A lever on the outside of a mount has to lift a link buried deep inside it, and thereby clamp a removable head. This shaft joins the two.

All depths run inward from the mount's outer face. The shaft turns in 10.01 mm bores at 0 to 15.5 mm and 59.5 to 88 mm, and goes in from outside. A 0.9 mm retaining clip for a 7 mm groove bears on the inner side of the first wall, at 15.5 mm. The link lies at 92.5 to 102.5 mm, in a pocket that ends at 107 mm; its slotted eye is 4.6 mm high. Outside, the lever has an 8.01 mm bore that ends 10 mm from the face, with a 3 mm cross pin at 6.5 mm, square to its arm.

Locked, the arm points 40° forward of straight down; it unlocks by rising 55° forward. A stop pin in the mount ends the lever's swing both ways. That swing must lift the link 1 mm against springs that end at 570 N, and the lock must not creep open. 300 a year.

The link's force bends a thin pin at the shaft's end, so strength comes first. The eccentric is 4.5 mm in diameter, with the load 5.2 mm from its shoulder: 570 × 5.2/8.95 = 330 MPa. Soft 420 stainless would be near its limit, so the cam is hardened to 48 HRC and ground on its three diameters, which also suits the sliding eye.

It is turned from bar, 113.5 mm long. The shaft is 9.96 mm and the lever's seat 7.96 mm, each with 0.05 mm of play. The eccentric is offset by 2.7 mm, so it reaches 4.95 mm from the axis. That stays inside the shaft's 4.98 mm radius and lets the cam pass through both bores.

Over the 55° swing the eccentric rises 0.99 mm and ends 4° past its top, so the springs hold the lock shut. A 1 mm wide groove takes the clip, and a 3.1 mm cross hole the lever's pin.

The part in CadQuery (millimetres):

```python
"""Lock cam. Its eccentric lifts the link by 1, and goes over its top before the lever meets the stop pin. 25 N on the lever lock the head.

z is 0 at the mount's outer face and points out of it, so depths into the mount are negative. The lever's arm points along x."""

import math
import cadquery as cq

SEAT = 0.01
Z_COVER_X = (-113, 62)
INNER_GAP = 3.5
MOUNT_WELL_X = (-94, -50)
LEVER = (51, 14, 10)
LEVER_LEAN = 40
CROSS_PIN = (3, 14)
CROSS_PIN_Z = 6.5
CAM_BORES, CAM_PLAY, CAM_CLIP = (10 + SEAT, 8 + SEAT), 0.05, (7, 14, 0.9)  # in the mount and in the lever; the clip's groove, outside and thickness
CAM_PIN, CAM_THROW, CAM_PAST = 4.5, 2.7, 4  # the eccentric, and the degrees that it stands past its top when locked
LOCK_X = -12
LOCK_LINK_X = (LOCK_X - 5, LOCK_X + 5)

INNER_X = (Z_COVER_X[0] + INNER_GAP, Z_COVER_X[1] - INNER_GAP)
CAM_ANGLE = math.radians(180 - LEVER_LEAN - CAM_PAST)
CAM_AT = (CAM_THROW * math.cos(CAM_ANGLE), CAM_THROW * math.sin(CAM_ANGLE))  # of the eccentric, on the cam
CAM_Z = [INNER_X[0] - x for x in (LOCK_LINK_X[1] + 1, LOCK_LINK_X[0] - 0.2, MOUNT_WELL_X[0], INNER_X[0] + 0.5)]  # along the cam: its end, its shoulder, the wall that its clip bears on, and its step
stock = 0

(groove, _, clip), (r, neck), face = CAM_CLIP, ((bore - CAM_PLAY) / 2 + stock for bore in CAM_BORES), LEVER[2]
end, shoulder, wall, step = CAM_Z

cam = (
    cq.Workplane("XZ")
    .polyline([
        (0, shoulder), (r, shoulder),
        (r, wall - clip), (groove / 2, wall - clip), (groove / 2, wall + 0.1), (r, wall + 0.1),
        (r, step), (neck, step),
        (neck, face - 0.5 - stock), (neck - stock - 0.5, face), (0, face),
    ])
    .close()
    .revolve(360, (0, 0, 0), (0, 1, 0))
)
eccentric = (
    cq.Workplane("XY", origin=(0, 0, end))
    .moveTo(*CAM_AT)
    .circle(CAM_PIN / 2 + stock)
    .extrude(shoulder - end)
)
cross_hole = (
    cq.Workplane("XZ", origin=(0, 0, CROSS_PIN_Z))
    .circle((CROSS_PIN[0] + 0.1) / 2)
    .extrude(2 * r, both=True)
)

result = cam.union(eccentric).cut(cross_hole)
```
